- Holds a hinged label applicator shut against its printer. It is worked by fingers alone and must never fall out.
- Datum: the front face of the applicator's plate, which is 6 mm thick with a 6.6 mm hole.
- The printer's side lies 12 mm behind the plate and has an M5 tapped hole that takes 8 mm of thread.
- When undone, the screw must draw back clear of the printer, so that the unit can swing.
- A stock retaining clip, 0.7 mm thick for a 4 mm groove, catches behind the plate.
- Load: finger torque of about 0.3 N m. The push of labelling presses the unit onto its rests and doesn't pull on this screw.
- Dry packing hall, handled daily.
- 200 a year.

Length follows from the stack: 6 mm of plate, 12 mm of gap and 8 mm in the printer make a 26 mm shank of 5 mm diameter for the M5 thread.

The clip groove starts 15 mm below the head. The screw can then draw back 15 - 6 = 9 mm, 1 mm more than it enters the printer, so its tip is clear before the unit swings. Screwed home, the clip still stands 2.3 mm off the printer.

The groove is 0.75 mm wide for the 0.7 mm clip, and its 4 mm root is the weakest section. Finger torque gives roughly 0.3/(0.2 x 0.005) = 300 N, or 24 MPa there.

The head is 11 mm across and 10 mm high, enough for two fingers. On a smooth rim, at a friction of 0.3, a torque of 0.3 N m would take a pinch of 0.3/(0.3 x 0.011) = 91 N, too hard for daily use. So the rim has a straight knurl of 0.8 mm pitch: 43 grooves, 0.3 mm deep, with flanks at 45 degrees. Skin pressed against such flanks holds like a friction of (1 + 0.3)/(1 - 0.3) = 1.86, and even half of that brings the pinch down to 0.3/(0.93 x 0.011) = 29 N. The knurl is cut, not rolled, so the head stays 11 mm across. Chamfers of 0.6 mm ease the start of the thread and the outer rim. I turn it from stainless 303, which cuts freely and needs no plating that handling would wear off.

The model, in CadQuery:

```python
"""Knurled screw."""

import cadquery as cq

MOUNT_T = 6
KNURLED_D = 11
KNURLED_H = 10
KNURLED_CHAMFER = 0.6
KNURL_COUNT = 43  # a pitch of 0.8 round the head
KNURL_DEPTH = 0.3
KNURLED_L = 26
CLIP_GROOVE = 4
CLIP_T = 0.7
KNURLED_FLOAT = 9  # it draws back 1 more than it enters the printer, so it starts square once the unit is shut
CLIP_Z = MOUNT_T + KNURLED_FLOAT

head = (
    cq.Workplane("XY")
    .circle(KNURLED_D / 2)
    .extrude(KNURLED_H)
    .faces(">Z")
    .edges()
    .chamfer(KNURLED_CHAMFER)
)
shank = (
    cq.Workplane("XY")
    .circle(5 / 2)
    .extrude(-KNURLED_L)
    .faces("<Z")
    .edges()
    .chamfer(KNURLED_CHAMFER)
)

# groove of the clip that keeps it captive
groove = (
    cq.Workplane("XY", origin=(0, 0, -CLIP_Z))
    .circle(KNURLED_D / 2)
    .circle(CLIP_GROOVE / 2)
    .extrude(-CLIP_T - 0.05)
)

# straight knurl, cut with flanks at 45 degrees
knurl = (
    cq.Workplane("XY")
    .polarArray(KNURLED_D / 2, 180 / KNURL_COUNT, 360, KNURL_COUNT)
    .polygon(4, 2 * KNURL_DEPTH)
    .extrude(KNURLED_H)
)

screw = head.union(shank).cut(groove).cut(knurl)

result = screw
```
